- Lies between a battery and the metal strap that holds it down in a camera car; keeps the pack from rattling or sliding.
- Battery: 200 mm long, 80 mm wide, 3.4 kg, with a flat top.
- The strap runs along the battery's length. It is bent from 2 mm aluminium sheet, 40 mm wide, with legs 134 mm tall, and its flat underside is 198 mm long between the bends.
- With the strap screwed down, the gap between strap and battery is 2 mm.
- The strap's legs hold the battery lengthwise. Nothing else holds it sideways, where bends push with about 7 N.
- Dry, inside the body, 0 to 40 °C.
- 60 a year.

The pad must press all the time, so it has to be thicker than the 2 mm gap. I take 3 mm foam, which the strap squeezes by up to a third. That also takes up differences in the height of pack and strap.

At 180 x 38 mm the pad covers 6,800 mm². A foam that gives 30 kPa when squeezed by a third would press with about 205 N under a rigid strap. This strap is not rigid: 205 N spread along it would bow it by 205 x 198³ / (384 x 70,000 x 26.7) = 2.2 mm even if its ends could not turn, and the squeeze is only 1 mm. Worked as a beam on springy foam, with its legs bending too, it settles at about 60 N, nearly twice the pack's 33 N weight. The foam then presses near the strap's ends and hardly at its middle. At a friction coefficient of 0.3 the floor under the pack alone holds 0.3 x (60 + 33) = 28 N, four times the 7 N sideways push.

The pad is 1 mm narrower than the strap on each side and ends 9 mm before its bends, so it lies flat. Its corners have a 3 mm radius. It is cut by laser from sheet, which needs no die for 60 pieces.

The part in FreeCAD (millimetres):

```python
"""Battery pad."""

import FreeCAD as App
import Part
from FreeCAD import Vector

BATTERY = (200, 80, 132)
STRAP_W = 40
PAD_T = 3

length = BATTERY[0] - 20
width = STRAP_W - 2

pad = Part.makeBox(length, width, PAD_T, Vector(-length / 2, -width / 2, 0))
corners = [
    e for e in pad.Edges
    if abs(e.Vertexes[0].Point.z - e.Vertexes[-1].Point.z) > PAD_T / 2
]
result = pad.makeFillet(3, corners)
Part.show(result)
```
